Customers reach through an arched hatch in the kiosk's door. Behind the door's sheet a shutter slides up and down, and between the two is a gap that fingers and spilt ice cream must not enter. Line the sides and top of the opening.

Datum: the hatch's centre line, its lower edge, and the rear face of the door's sheet. The opening is 180 mm wide and 197 mm high, with a semicircular top. A separate sill closes the bottom. The shutter's front face runs 19.5 mm behind the datum face, and screw heads near its top stand 2.2 mm out of it. When the shutter is up, its lower edge is 210 mm above the hatch's. Its guides stand 93 mm either side of the centre line.

Expect hands, cloths and cleaning spray. The door is painted steel sheet. We build 200 a year.

A strip that follows the arch closes the gap with one part while the shutter is down. It is cut by laser from 1.5 mm steel, the door's own kind of material, so it can be welded to the back of the sheet and powder-coated with it.

The inside matches the opening exactly: straight legs 107 mm high and an arch of 90 mm radius, formed in the rolls. No step is left at the front to catch a sleeve or hold dirt. The outside is 183 mm wide and stays 1.5 mm clear of each shutter guide.

The strip is 18.5 mm deep, so its rear edge ends 1 mm before the shutter: close enough to keep fingers out while the shutter is down, without rubbing. Its foot is open, because the sill lies there.

With the shutter up, the strip alone would not keep fingers out. They could bend round its rear edge into the corners over the arch, where the opening under the shutter grows from 11.5 mm at the crown to 103 mm at the sides. So a flat sheet of the same 1.5 mm steel, 183 mm wide and cut out round the arch, is welded to the strip's outside. It reaches 220 mm above the sill, 10 mm higher than the raised shutter's lower edge. Its rear face lies 4 mm before the shutter: 1.8 mm clear of the screw heads, and too close for a finger.

The sheet starts 20 mm above the legs. Lower down it would taper to a knife point, and there the strip itself is less than 4 mm from the guide. It is welded on after the strip is on the door, because it stands only 14 mm behind the door's sheet and covers that seam.

CAD program (OpenSCAD, mm):

```openscad
// Hatch reveal.
//
// The origin lies on the front face of the door's sheet, 1.5 mm before the brief's datum; y points to the rear, z up.
// Cut edges are brushed or tumbled, and are drawn square.

$fn = 360;

eps = 0.01;
SKIN = 1.5;
HATCH_W = 180;
HATCH_H = 197;
REVEAL = 20;
COVER_Z = [127, 220]; // the sheet over the arch's corners; lower down it would taper to a point
COVER_REAR = 17; // 4 before the shutter

// Extrudes a section drawn in x and z.
module along_y(start, end) {
    translate([0, end, 0])
        rotate([90, 0, 0])
            linear_extrude(end - start)
                children();
}

module arch(w, h, below = 0) {
    translate([-w / 2, -below])
        square([w, h - w / 2 + below]);
    translate([0, h - w / 2])
        circle(w / 2);
}

difference() {
    union() {
        along_y(SKIN, REVEAL)
            arch(HATCH_W + 2 * SKIN, HATCH_H + SKIN);
        // keeps fingers out of the corners while the shutter is up
        translate([-HATCH_W / 2 - SKIN, COVER_REAR - SKIN, COVER_Z[0]])
            cube([HATCH_W + 2 * SKIN, SKIN, COVER_Z[1] - COVER_Z[0]]);
    }
    along_y(SKIN - eps, REVEAL + eps)
        arch(HATCH_W, HATCH_H, below = eps);
}
```
